One flank of a massage cart's body needs a white cover that comes off for service; 100 are needed a year. With x forward from the cart's middle and heights from the floor, the body runs from x = -224 to 301 and out to y = -174 between 262 and 615 mm up, and reaches back to x = -378 under the console. End panels and top cover meet this cover at y = -115. The console hood's seam runs through (x, height) -252, 756; -288, 836 and -150, 906. Two handle feet of 26 mm pass through at x = -181 and -31, 847 mm up, and a 22 mm stop button sits at x = 88, 755 mm up. The arm's shoulder swings over the upper edge, which must stay below 850 mm from x = 134 to 190. Four plastic blocks, bonded inside it at 395 and 558 mm up, are screwed to the frame's posts. Oil and cleaner reach it daily.

A double-curved panel of roughly 580 by 760 mm, only some 60 mm deep, suits vacuum forming: one raised tool and 3 mm ABS sheet, white right through, so scratches from daily wiping do not show a second colour. Edges and holes are routed afterwards.

Most of the flank stands 4 mm proud as a raised panel. Its border slopes, so the sheet draws over it and leaves the tool freely, and the step stiffens a large, nearly flat area.

The cover ends at the y = -115 plane and stays 1 mm off the hood. The lower edge is at 161 mm and rises to 220 mm toward the rear. A notch in the crest, at 849 mm where the shoulder passes, keeps the edge below its swing. The handle holes are 27 mm, half a millimetre clear all round. The stop button's hole is 22.3 mm and is drilled square to the local surface, so the button's flange sits evenly.

CAD program (build123d, mm):

```python
"""Near shell."""

import functools
import math
from dataclasses import dataclass, replace
from build123d import *

SHEET_WALL, SEAM_Y, GAP, PANEL_RISE = 3, 115, 0.5, 4
CART_ROWS = [(128, -224, 272, -170, 170, 2.8, 2.8), (188, -224, 284, -172, 172, 2.8, 2.8), (262, -224, 301, -174, 174, 2.8, 2.8), (440, -224, 301, -174, 174, 2.8, 2.8),
             (615, -224, 301, -174, 174, 2.8, 2.8), (660, -233, 299, -173, 173, 2.9, 2.9), (700, -253, 294, -171, 171, 3, 3), (730, -286, 283, -169, 169, 3.2, 3.3),
             (753, -338, 268, -167, 167, 3.4, 3.7), (774, -363, 250, -165, 165, 3.6, 4.2), (818, -378, 196, -162, 162, 3.8, 5.5), (858, -378, 133, -158, 158, 4, 7),
             (888, -370, 80, -153, 153, 4, 6.5), (912, -355, 34, -140, 140, 4, 4.5), (924, -336, -12, -120, 120, 4, 4), (928, -300, -60, -84, 84, 4, 4)]  # with a fullness for the rear half and one for the front
PANEL_EDGE = [(-400, 778), (-300, 771), (-225, 759), (-172, 728), (-143, 668), (-131, 563), (-120, 438), (-80, 352), (-15, 313), (80, 308), (200, 318), (380, 338)]  # x, z of the raised side panel
PANEL_EDGE_Y, PANEL_SLOPE = 168, 1
SKIRT_Z, SKIRT_KINK_X, SKIRT_REAR = 161, -45, (-190, 220)  # the lower edge of the body rises toward the rear
HOOD_SEAM = [(-420, 756), (-252, 756), (-288, 836), (-150, 906), (-150, 970), (-420, 970)]  # x, z
SHELL_NOTCH = [(190, 849), (134, 849), (86, 861), (48, 895), (20, 918)]  # x, z; the lower edge of what is cut from the crest to clear the arm's shoulder
HANDLE_X = -106
HANDLE_Z = 847
HANDLE_PITCH = 150
HANDLE_FOOT = 26
STOP_AT = (88, 755)
STOP_HOLE = 22.3
PITCH = {2: 0.4, 2.5: 0.45, 3: 0.5, 4: 0.7, 5: 0.8, 6: 1, 8: 1.25, 10: 1.5, 12: 1.75, 20: 1.5}
UP, DOWN = Vector(0, 0, 1), Vector(0, 0, -1)


@dataclass(frozen=True)
class Bore:
    """A drilled hole from its mouth. kind: plain, tap or ream. head: a counterbore (across, deep), or a countersink (across, 0)."""
    at: Vector
    along: Vector
    d: float
    depth: float
    kind: str = "plain"
    blind: bool = False
    head: tuple = None

    def moved(self, place):
        return replace(self, at=spot(place, self.at), along=way(place, self.along))


def spot(place, point=(0, 0, 0)):
    return (place * Pos(Vector(point))).position


def way(place, direction=UP):
    return spot(place, direction) - place.position


def bores(spots, z, along, d, depth, kind="plain", blind=False, head=None):
    return [Bore(Vector(x, y, z), along, d, depth, kind, blind, head) for x, y in spots]


def slab(x0, x1, y0, y1, z0, z1):
    return Solid.make_box(x1 - x0, y1 - y0, z1 - z0, Plane((x0, y0, z0)))


def drilled(holes):
    """What the holes take away. A blind thread is drilled three pitches deeper than it is tapped."""
    tools = []
    for h in holes:
        r, side = h.d / 2, [(0, -1)]
        if h.head and h.head[1]:
            side += [(h.head[0] / 2, -1), (h.head[0] / 2, h.head[1]), (r, h.head[1])]
        elif h.head:
            side += [(h.head[0] / 2 + 1, -1), (r, h.head[0] / 2 - r)]
        else:
            side += [(r, -1)]
        end = h.depth + (0 if h.blind else 0.5)
        side += [(r, end)]
        if h.blind and h.kind != "plain":
            core, more = (r - PITCH[h.d] / 2, 3 * PITCH[h.d]) if h.kind == "tap" else (r - 0.1, 0.5)
            side += [(core, end), (core, end + more)]
        tools.append(Solid.revolve(half_section([*side, (0, side[-1][1])]), 360, Axis.Z).moved(Plane(h.at, z_dir=h.along).location))
    return tools


def chamfered(points):
    """A closed outline of (r, z); a third figure chamfers that corner."""
    out = []
    for k, p in enumerate(points):
        if len(p) == 2:
            out.append(p)
            continue
        for q in (points[k - 1], points[(k + 1) % len(points)]):
            part = p[2] / math.dist(p[:2], q[:2])
            out.append((p[0] + (q[0] - p[0]) * part, p[1] + (q[1] - p[1]) * part))
    return out


def half_section(points):
    return Face(Wire.make_polygon([(r, 0, z) for r, z in chamfered(points)]))


def side_prism(points, y0, y1):
    """An outline of (x, z), from y0 to y1."""
    return Solid.extrude(Face(Wire.make_polygon([(x, y0, z) for x, z in points])), (0, y1 - y0, 0))


def oval_point(outline, angle):
    (x0, x1, y0, y1, *fullness), c, s = outline, math.cos(math.radians(angle)), math.sin(math.radians(angle))
    n = fullness[-1] if c > 0 else fullness[0]
    r = (abs(c) ** n + abs(s) ** n) ** (-1 / n)
    return (x0 + x1) / 2 + (x1 - x0) / 2 * r * c, (y0 + y1) / 2 + (y1 - y0) / 2 * r * s


def faired(rows, count):
    """Rows at even steps, on curves that pass through the given ones and never overshoot them."""
    steps = [max(abs(v - u) for u, v in zip(a, b)) ** 0.7 for a, b in zip(rows, rows[1:])]
    rates = [[(v - u) / h for u, v in zip(a, b)] for a, b, h in zip(rows, rows[1:], steps)]
    slopes = [rates[0], *([2 * p * q / (p + q) if p * q > 0 else 0 for p, q in zip(a, b)] for a, b in zip(rates, rates[1:])), rates[-1]]
    out = []
    for i in range(count):
        s, k = i * sum(steps) / (count - 1), 0
        while k < len(steps) - 1 and s > steps[k]:
            s, k = s - steps[k], k + 1
        t, h = s / steps[k], steps[k]
        out.append([(1 + 2 * t) * (1 - t) ** 2 * a + t * (1 - t) ** 2 * h * p + t * t * (3 - 2 * t) * b + t * t * (t - 1) * h * q
                    for a, b, p, q in zip(rows[k], rows[k + 1], slopes[k], slopes[k + 1])])
    return out


def ovals(rows, count, points=24, start=0):
    return [[Vector(*oval_point(row[1:], start + 360 * k / points), row[0]) for k in range(points)] for row in faired(rows, count)]


def inset(loops, wall):
    """The same loops, one wall further in, square to the surface; the first and last stay flat."""
    out = []
    for i, loop in enumerate(loops):
        below, above = loops[max(i - 1, 0)], loops[min(i + 1, len(loops) - 1)]
        moved = [p - (loop[(k + 1) % len(loop)] - loop[k - 1]).cross(above[k] - below[k]).normalized() * wall for k, p in enumerate(loop)]
        level = sum(p.Z for p in moved) / len(moved)
        out.append([Vector(p.X, p.Y, level) for p in moved] if i in (0, len(loops) - 1) else moved)
    return out


def lofted(loops, wall=0):
    return Solid.make_loft([Wire([Edge.make_spline(loop, periodic=True, parameters=list(range(len(loop) + 1)))]) for loop in (inset(loops, wall) if wall else loops)])


@functools.cache
def cart_skin(wall=0):
    return lofted(ovals(CART_ROWS, 40, 40), wall)


def raised_panel(wall=0):
    """The room on the near side in which the shell stands proud; its rim slopes."""
    edge = Edge.make_spline([(x - 100 * PANEL_SLOPE, -PANEL_EDGE_Y + 100, z - 100 * PANEL_SLOPE) for x, z in PANEL_EDGE])
    lean = Vector(PANEL_SLOPE, -1, PANEL_SLOPE)
    points = [edge @ (k / 40) + (edge % (k / 40)).cross(lean).normalized() * -wall for k in range(41)]
    points = [p + lean * (p.Y - (edge @ 0).Y) for p in points]
    first, last = points[0], points[-1]
    rim = Wire([Edge.make_spline(points), *Wire.make_polygon([last, (last.X, last.Y, 1000), (first.X, first.Y, 1000), first], close=False).edges()])
    return Solid.extrude(Face(rim), lean * 150)


@functools.cache
def side_skin(wall=0):
    """The near flank of the body, with its raised panel."""
    flank = slab(-450, 350, -250, -SEAM_Y + 10 + wall, SKIRT_Z - 15 - wall, 1000)
    return (cart_skin(wall) & flank) + (cart_skin(wall - PANEL_RISE) & raised_panel(wall) & flank)


HANDLE_SPOTS = [(HANDLE_X + side * HANDLE_PITCH / 2, HANDLE_Z) for side in (-1, 1)]


def hood_room(gap=0):
    with BuildPart() as room:
        with BuildSketch(Plane.XZ) as seam:
            Polygon(*HOOD_SEAM, align=None)
            fillet(seam.vertices(), 8)
            if gap:
                offset(amount=gap)
        extrude(amount=250, both=True)
    return room.part


def shell_notch():
    with BuildPart() as room:
        with BuildSketch(Plane.XZ) as edge:
            Polygon(*SHELL_NOTCH, (SHELL_NOTCH[-1][0], 950), (SHELL_NOTCH[0][0], 950), align=None)
            fillet(edge.vertices(), 12)
        extrude(amount=250, both=True)
    return room.part


SKIRT = [(-400, SKIRT_REAR[1]), SKIRT_REAR, (SKIRT_KINK_X, SKIRT_Z), (400, SKIRT_Z)]


@functools.cache
def stop_place():
    """On the near flank, square to the shell."""
    hit = min(cart_skin(-PANEL_RISE).find_intersection_points(Axis((STOP_AT[0], 0, STOP_AT[1]), (0, 1, 0))), key=lambda found: found[0].Y)
    return Plane(hit[0], z_dir=hit[1]).location


def stop_hole():
    return [h.moved(stop_place()) for h in bores([(0, 0)], 0, DOWN, STOP_HOLE, SHEET_WALL + 1)]


@functools.cache
def make_side_shell(side):
    if side > 0:
        return mirror(make_side_shell(-1), Plane.XZ)
    with BuildPart() as shell:
        add(side_skin() & side_prism([*SKIRT, (400, 1000), (-400, 1000)], -250, -SEAM_Y))
        add(side_skin(SHEET_WALL), mode=Mode.SUBTRACT)
        add([hood_room(2 * GAP), shell_notch(), *drilled(stop_hole())], mode=Mode.SUBTRACT)
        with BuildSketch(Plane.XZ):
            with Locations(*HANDLE_SPOTS):
                Circle(HANDLE_FOOT / 2 + GAP)
        extrude(amount=250, mode=Mode.SUBTRACT)
    return shell.part


result = make_side_shell(-1)
```
